We need the lower half of a small tracked crawler's dust-protected and splash-proof body (IP54); the drives and tracks bolt to it. X is right, Y forward, Z up from the ground, with the origin midway between the axles.

- Outer sides at X = ±50, underside at Z = 11.
- Drives: a 24 mm bearing barrel passes through each side at Z = 38.7, at Y = 50 on the right and -50 on the left. Three M3 screws sit on a 32 mm circle, at 60, 180 and 300 degrees from the nearer end, turning upward.
- Idle wheels: an M8 stud at the other end of each side, same height.
- Belt tensioners: two M4 screws from outside at Y = 0, Z = 50.8 and 60.8; 118 N upward.
- Lid over top and ends: inner faces at Z = 71.5, Y = -86.5 and 75.5, corner radius 6. Its seal needs a 2 mm gap.
- End bars, 93.8 long, welded in. Their ramps take the lowest 6 mm of the last 14.5 mm.

The crawler weighs 2.2 kg. Sixty a year.

The lid closes the top and ends, so this piece only has to be a floor with two sides: one sheet with two folds. I take 3 mm aluminium 5052, which folds to a 3 mm inside radius without cracking. It is about as stiff as 2 mm steel at half the weight.

The seal's gap fixes the outline. The side walls end at Z = 69.5, Y = -84.5 and 73.5, and their upper corners have a 4 mm radius, concentric with the lid's 6. At each end a step 14.5 long and 6 high is cut from floor and walls, where the bars' ramps go.

Each wall has a 24 mm hole for the barrel with three 3.4 mm holes round it, and an 8 mm hole for the stud. The barrel's hole is bored, and its three screw holes are drilled, after folding and welding, since both would move them; a reamer would only follow the moved hole. The tensioner's two holes are 5.4 mm, for M4 clinch nuts: the screws then go in from outside with nobody holding a nut. They are round holes, not slots, so the wall stays shut.

The part in CadQuery (millimetres):

```python
"""Tray."""

from math import cos, radians, sin
import cadquery as cq

BELT_BACK = 1.2
TREAD = 3
WHEEL_D = 69
WHEELBASE = 100
AXLE_Z = WHEEL_D / 2 + BELT_BACK + TREAD
COVER_T = 1.5
COVER_R = 6
REAR, FRONT, DECK, COVER_EDGE = -88, 77, 73, 17
TRAY_W, CLEARANCE = 100, 11
TRAY_T, TRAY_R = 3, 3
FOAM_GAP = 2
WALL_X = TRAY_W / 2
INNER_REAR, INNER_FRONT, CEILING = REAR + COVER_T, FRONT - COVER_T, DECK - COVER_T
TRAY_REAR, TRAY_FRONT, TRAY_TOP = INNER_REAR + FOAM_GAP, INNER_FRONT - FOAM_GAP, CEILING - FOAM_GAP
BAR_RUN = 14.5
BAR_RISE = COVER_EDGE - CLEARANCE
CLEAR = {2: 2.2, 3: 3.4, 4: 4.5, 6: 6.6}
CLINCH_HOLE = {3: 4.2, 4: 5.4}
LUG_PCD = 32
LUG_TURN = 60
BARREL_D = 24
STUB_STUD = 8
SLIDER_SCREWS = (16, 26)  # above the centre of the tensioner's roller, clear of the roller and the belt
ROLLER_DROP = 3.9  # below the axles, where the belt is taut
ROLLER_Z = AXLE_Z - ROLLER_DROP


def polar(r, angle, x=0, y=0):
    return (x + r * cos(radians(angle)), y + r * sin(radians(angle)))


LUGS = [polar(LUG_PCD / 2, LUG_TURN + 120 * k, WHEELBASE / 2, AXLE_Z) for k in range(3)]
TENSION_SCREWS = [ROLLER_Z + up for up in SLIDER_SCREWS]
MID_Y = (TRAY_REAR + TRAY_FRONT) / 2

inside = (
    cq.Workplane("XY", origin=(0, MID_Y, CLEARANCE + TRAY_T))
    .box(
        TRAY_W - 2 * TRAY_T,
        TRAY_FRONT - TRAY_REAR,
        TRAY_TOP - CLEARANCE - TRAY_T,
        centered=(True, True, False),
    )
    .edges("|Y and <Z")
    .fillet(TRAY_R)
)

bars = (
    cq.Workplane("XY", origin=(0, 0, CLEARANCE))
    .pushPoints([(0, TRAY_REAR), (0, TRAY_FRONT)])
    .box(2 * TRAY_W, 2 * BAR_RUN, 2 * BAR_RISE)
)

wall_holes = (
    cq.Workplane("YZ", origin=(WALL_X, 0, 0))
    .pushPoints([(WHEELBASE / 2, AXLE_Z)])
    .circle(BARREL_D / 2)
    .pushPoints(LUGS)
    .circle(CLEAR[3] / 2)
    .pushPoints([(-WHEELBASE / 2, AXLE_Z)])
    .circle(STUB_STUD / 2)
    .pushPoints([(0, z) for z in TENSION_SCREWS])
    .circle(CLINCH_HOLE[4] / 2)
    .extrude(-TRAY_T)
)

result = (
    cq.Workplane("XY", origin=(0, MID_Y, CLEARANCE))
    .box(TRAY_W, TRAY_FRONT - TRAY_REAR, TRAY_TOP - CLEARANCE, centered=(True, True, False))
    .edges("|Y and <Z")
    .fillet(TRAY_R + TRAY_T)
    .edges("|X and >Z")
    .fillet(COVER_R - FOAM_GAP)
    .cut(inside)
    .cut(bars)
    .cut(wall_holes)
    .cut(wall_holes.rotate((0, 0, 0), (0, 0, 1), 180))
)
```
